A robot's tilting front track is driven by a toothed pulley under the outer half of its belt. The inner half needs support that turns freely.

- It runs on a hard-anodised aluminium hub, 50 mm in diameter, which stays almost still.
- Room along the hub: 11 mm, between a fixed lid and the belt's guide rib, which hangs 4.5 mm below the tips of the belt's teeth.
- Belt: T10 with teeth 2.5 mm high. On the toothed pulley alongside, the belt's inner face runs at a radius of 69.1 mm, and it must run level across both.
- About 190 rpm at driving speed with little load; up to 150 N when climbing slowly.
- Rain, mud and grit, and no regular greasing.
- Two per robot, 60 a year. Low mass matters.

Acetal slides on hard-anodised aluminium without grease, so the roller needs no bearing of its own. The bore is 50.3 mm, which leaves 0.3 mm of play for dirt and swelling. At 150 N the bore sees 150/(50 × 9.4) = 0.32 MPa. Wear in grit has to be tested.

The rim is smooth. The belt rides on the tips of its teeth, so I make the radius 69.1 − 2.5 = 66.6 mm, and the belt lies level with the toothed side. Being smooth, the roller also needs no timing to the pulley.

A width of 10.4 mm leaves 0.6 mm of float between lid and rib. The turned edges are chamfered 0.5 mm.

It is turned and bored from bar, then eight 30 mm holes are milled through it. About 5 mm of material stays between them and nearly 6 mm towards rim and bore.

CAD program (CadQuery, mm):

```python
"""Flipper roller."""

import math
import cadquery as cq

BELT_PITCH = 10
BELT_CORD = 0.93
PULLEY_TEETH = 44
TOOTH_H = 2.5
PULLEY_R = round(PULLEY_TEETH * BELT_PITCH / math.tau - BELT_CORD, 1)
ROLLER_W = 10.4


def make_flipper_roller():
    """Runs free on the flipper gear's hub, and carries the inner half of the belt."""
    return (
        cq.Workplane("XY")
        .circle(PULLEY_R - TOOTH_H)
        .circle(25.15)
        .extrude(ROLLER_W)
        .edges("%CIRCLE")
        .chamfer(0.5)
        .faces(">Z")
        .workplane(origin=(0, 0, 0))
        .polarArray(92 / 2, 0, 360, 8)
        .hole(30)
    )


result = make_flipper_roller()
```
